Please design the cap that keeps a rotor motor down in its pod on a toy quadcopter. The pod's top face is zero and the motor's axis the centre.

The pod is 11.2 mm across at the top, with a 9.35 mm bore. Two lugs stand opposite each other on its outside. They are 3.0 mm wide, ramped on top, reach 6.25 mm from the axis and have their flat undersides at -2.0.

The motor's can is 7 mm across and ends at +6.1, with a nose 2.5 mm across and 0.5 mm high on it. The propeller's hub is 4.4 mm across and starts at +7.7. The propeller pulls up with 0.26 N, and a child may tug at it.

The motor sheds about 1.1 W. Air enters through windows low in the pod and must get out at the top. The repair bench takes the cap off to change motors. We need 400,000 a year.

Three things shape this cap: it holds the can down, lets warm air out and comes off again for repair.

It is moulded in ABS, 11.6 mm across without its loops and 7.3 mm high above the pod, which leaves 0.4 mm under the propeller's hub. The crown is 1.05 mm thick and ends 0.15 mm above the can, so the can is stopped before it can climb out. A 4.9 mm hole leaves nose and shaft free. Nine notches, 1.5 mm wide, cut the crown's edge outside the can, where the air rises.

Two loops snap over the lugs. Each has to spring out by about 0.33 mm. The wall is notched behind their legs, so that these bend over 4.6 mm: 1.5 × 1.1 × 0.33 / 4.6² = 2.6% strain. Without the notches only 2.2 mm would bend, at 11%, and the legs would break. The loops' windows are open upward, so the mould needs no slides.

CAD program (FreeCAD, mm):

```python
"""Motor cap."""

import math
import FreeCAD as App
import Part
from FreeCAD import Vector

WALL, STOUT_WALL = 0.92, 1.05  # covers are as thin as ABS fills; what carries something is stouter
DRAFT = 1.0
RIB_DRAFT = 0.6
SHUT_DRAFT = 3.0  # edges along which cavity and core shut on each other lean that much
SIDES = (-1, 1)
LOOP_TOP = 3.8
LOOP_BOTTOM = -3.8
LOOP_BAR = -2.2
LOOP_CORNER = 1.2
LOOP_THICK = 1.1
LOOP_ROOT = 2.4  # the wall is notched behind a loop's legs, which bend from this height
MOTOR_D = 7
CAP_D, CAP_HEIGHT, CAP_NOTCHES, CAP_NOTCH, CAP_NOTCH_DEPTH, CAP_HOLE = 11.6, 7.3, 9, 1.5, 2.4, 4.9
CAP_WALL, CAP_LOOP_WIDTH, CAP_LOOP_WINDOW = WALL, 6, 3.6


def tan(degrees):
    return math.tan(math.radians(degrees))


def both_sides(half):
    """A closed outline from its half at +x."""
    return [*half, *((-x, y) for x, y in reversed(half) if x)]


def outline(points):
    """A closed wire from its corners."""
    corners = [Vector(*p) for p in points]
    return Part.makePolygon(corners + corners[:1])


def along_x(points, x0, x1):
    """An outline in y, z extruded along x."""
    return Part.Face(outline([(x0, y, z) for y, z in points])).extrude(Vector(x1 - x0, 0, 0))


def about_z(shape, angle):
    return shape.rotated(Vector(0, 0, 0), Vector(0, 0, 1), angle)


def turned(section, angle=360):
    """A section in r, z revolved about z, evenly to both sides of +x."""
    face = Part.Face(outline([(r, 0, z) for r, z in section]))
    return about_z(face, -angle / 2).revolve(Vector(0, 0, 0), Vector(0, 0, 1), angle)


CAP_LOOP = (CAP_D / 2, CAP_LOOP_WIDTH, CAP_LOOP_WINDOW)


def loop(radius, width, window):
    """A snap loop on a wall of that radius, whose edge lies at z = 0. Its window is open upward, so that it needs no slide."""
    lean, outer, bar = tan(RIB_DRAFT), radius + LOOP_THICK, radius - LOOP_BAR * tan(SHUT_DRAFT)
    section = [(radius - 0.8, LOOP_ROOT), (radius - LOOP_ROOT * tan(SHUT_DRAFT), LOOP_ROOT), (bar, LOOP_BAR), (bar + lean * (LOOP_BAR - LOOP_BOTTOM), LOOP_BOTTOM), (outer + lean * LOOP_BOTTOM, LOOP_BOTTOM),
               (outer, 0), (outer - lean * LOOP_TOP, LOOP_TOP - 0.8), (radius - 0.2, LOOP_TOP), (radius - 0.8, LOOP_TOP)]
    front = along_x(both_sides([(width / 2 - lean * abs(z), z) for z in (LOOP_BOTTOM, 0, LOOP_TOP + 1)]), 0, outer + 1)
    corners = [e for e in front.Edges if e.BoundBox.ZMax < LOOP_BOTTOM + 0.01 and e.BoundBox.XLength > 1]
    front = front.makeFillet(LOOP_CORNER, corners)
    return turned(section, 90).common(front).cut(loop_window(radius, window))


def loop_notches(radius, width, window):
    notches = []
    for s in SIDES:
        wires = []
        for z in (0, LOOP_ROOT):
            inset = z * tan(SHUT_DRAFT)
            x0, x1 = radius - 2.5 + inset, radius + 1 - inset
            y0, y1 = s * (window / 2 - 0.25 + inset), s * (width / 2 + 0.25 - inset)
            wires.append(outline([(x0, y0, z), (x1, y0, z), (x1, y1, z), (x0, y1, z)]))
        notches.append(Part.makeLoft(wires, True, True))
    return notches


def loop_window(radius, window):
    return along_x(both_sides([(window / 2, LOOP_BAR), (window / 2 + 0.1, LOOP_TOP + 1)]), radius - 2, radius + 2)


def cap_room():
    """Behind the crown's notches it narrows faster."""
    mouth, knee, top = CAP_D / 2 - CAP_WALL, CAP_HEIGHT - CAP_NOTCH_DEPTH, CAP_HEIGHT - STOUT_WALL
    radius = mouth - knee * tan(DRAFT)
    return turned([(0, 0), (mouth, 0), (radius, knee), (radius - (top - knee) * tan(SHUT_DRAFT), top), (0, top)])


def crown_notch():
    """A notch with a round bottom, at +x."""
    x, r = MOTOR_D / 2 + 0.9, CAP_NOTCH / 2
    z, top = CAP_HEIGHT - CAP_NOTCH_DEPTH + r, CAP_HEIGHT + 1
    sides = Part.makePolygon([Vector(x, r, z), Vector(x, r, top), Vector(x, -r, top), Vector(x, -r, z)])
    bottom = Part.Arc(Vector(x, -r, z), Vector(x, 0, z - r), Vector(x, r, z)).toShape()
    return Part.Face(Part.Wire(sides.Edges + [bottom])).extrude(Vector(2, 0, 0))


cap = turned([(0, 0), (CAP_D / 2, 0), (CAP_D / 2 - CAP_HEIGHT * tan(DRAFT), CAP_HEIGHT), (0, CAP_HEIGHT)])
cap = cap.makeFillet(0.7, [e for e in cap.Edges if isinstance(e.Curve, Part.Circle) and e.CenterOfMass.z > CAP_HEIGHT - 0.01])
cap = cap.cut([about_z(notch, 90 * s) for s in SIDES for notch in loop_notches(*CAP_LOOP)])
cap = cap.fuse([about_z(loop(*CAP_LOOP), 90 * s) for s in SIDES]).removeSplitter()
cap = cap.cut([cap_room(), Part.makeCylinder(CAP_HOLE / 2, CAP_HEIGHT)]).removeSplitter()  # the hole clears the propeller's hub
cutter = crown_notch()
cap = cap.cut([about_z(cutter, 360 * (k + 0.5) / CAP_NOTCHES) for k in range(CAP_NOTCHES)])

result = cap.removeSplitter()
Part.show(result)
```
